This is the upper part of a sprayer's rear leg, which slides sideways to set the track and turns down to the wheel; take as datum the corner where its level and upright axes cross. At the narrowest track a level sleeve of 34.1 mm bore has its mouth 150 mm inboard and is 235 mm deep, with a 6 mm fore-and-aft locking pin 265 mm inboard; the leg must move out by 100 mm in steps of 25 and keep at least 115 mm in the sleeve. A lower leg tube of 34 mm bore begins 375 mm below, a 28 mm tie tube joins 115 mm inboard, and the wheel brings 750 N upward, 85 mm outboard, and 200 N sideways at the ground, 1,225 mm below, in wet soil and spray; 200 a year.

One bent tube can be slide, corner and upright at once, with no joint at the corner. I use 33.7 × 2.6 S355 tube, which enters both the sleeve and the lower leg. Bare, it would rust fast in the sleeve, so once the leg is welded the level run is zinc-flake coated, kept free of powder paint and greased.

The level run is 380 mm long, so 230 mm lies in the sleeve at the narrowest track and 130 mm at the widest. The upright ends 455 mm down, 80 mm inside the lower tube. The bend has an 85 mm radius and is finished before the tie's near side, 101 mm inboard.

At full track the wheel acts 335 mm outside the sleeve, which makes 251 N m, and the side load adds 200 × 1.225 = 245. Over 1,835 mm³ the sum gives 270 MPa, under the steel's yield of 355.

Five 7 mm cross holes, from 265 to 365 mm inboard, give the steps with play for the 6 mm pin. They run fore and aft, so they lie on the neutral axis of that bending. Both ends have a 1 mm chamfer to lead them in.

CAD program (CadQuery, mm):

```python
"""Thigh."""

import cadquery as cq

WHEEL_D = 850
LEG_X = 540
AXLE_Z = WHEEL_D / 2
LEG_TUBE, LEG_BEND, LEG_RUN, LEG_CHAMFER = (33.7, 2.6), 85, 380, 1
REAR_Z = 1225
SHIN_TOP = 425
SHIN_LAP = 80
TRACK_PIN_X = 275
LEG_PIN_HOLE = 7
TRACK_STEP, TRACK_HOLES = 25, 5  # a leg slides out by up to 100; at its last hole 130 stay in its sleeves


def track_holes(side=1):
    places = [side * (TRACK_PIN_X - LEG_X - TRACK_STEP * k) for k in range(TRACK_HOLES)]
    return (
        cq.Workplane("XZ")
        .pushPoints([(x, 0) for x in places])
        .circle(LEG_PIN_HOLE / 2)
        .extrude(LEG_TUBE[0], both=True)
    )


line = (
    cq.Workplane("XZ")
    .moveTo(-LEG_RUN, 0)
    .lineTo(-LEG_BEND, 0)
    .tangentArcPoint((0, -LEG_BEND), relative=False)
    .lineTo(0, AXLE_Z + SHIN_TOP - SHIN_LAP - REAR_Z)
)

tube = (
    cq.Workplane("YZ", origin=(-LEG_RUN, 0, 0))
    .circle(LEG_TUBE[0] / 2)
    .circle(LEG_TUBE[0] / 2 - LEG_TUBE[1])
    .sweep(line)
    .faces("%PLANE")
    .edges(cq.selectors.RadiusNthSelector(-1))
    .chamfer(LEG_CHAMFER)
    .cut(track_holes())
)

result = tube
```
